A wheeled stand for a small aircraft has tubular front legs, 25 mm outside and 22 mm inside, and an M12 axle bolt is clamped straight across each leg through 12.5 mm holes. We need something inside the tube that stops the bolt from crushing it. The leg's open lower end is 20 mm below the axle, and the bore is straight for at least 60 mm above it. Take the bolt's clamping force as 30 kN; the wheel adds up to 450 N, 49 mm to one side of the leg. The stand lives outdoors on the coast and is painted after welding. Quantity: 9,600 a year.

The clamp needs a solid path across the tube, so this is a plug of S235 bar, which welds to the leg. It is 21.8 mm across: it slides into the 22 mm bore, and the wall gives only 0.1 mm a side before it rests on metal.

It is 40 mm long with the axle hole in the middle. Its lower end is then flush with the leg's end, where it can be welded, and nearly 14 mm of metal is left above and below the hole. Square to the clamp it has 40 × 21.8 mm less the hole, about 750 mm², so 30 kN gives 40 MPa.

The hole is 12.5 mm, like those in the leg, so one bolt passes all three. Bright bar is skimmed to size, parted off and cross-drilled in a jig.

The part in build123d (millimetres):

```python
"""Leg core."""

from functools import cache
from build123d import *

CLEAR = {3: 3.4, 4: 4.5, 5: 5.5, 6: 6.6, 8: 9, 12: 12.5}  # clearance holes
AXLE_D = 12
LEG_CORE = (21.8, 40)  # fills the leg where the axle clamps it


def drill(points, d, depth=1000, plane=Plane.XY):
    """Holes square to a plane, at points on it: through, or so deep each way."""
    with Locations(*(plane.location * Pos(*point) for point in points)):
        Cylinder(d / 2, 2 * depth, mode=Mode.SUBTRACT)


@cache
def make_leg_core():
    with BuildPart() as core:
        Cylinder(LEG_CORE[0] / 2, LEG_CORE[1])
        drill([(0, 0)], CLEAR[AXLE_D], plane=Plane.YZ)
    return core.part


result = make_leg_core()
```
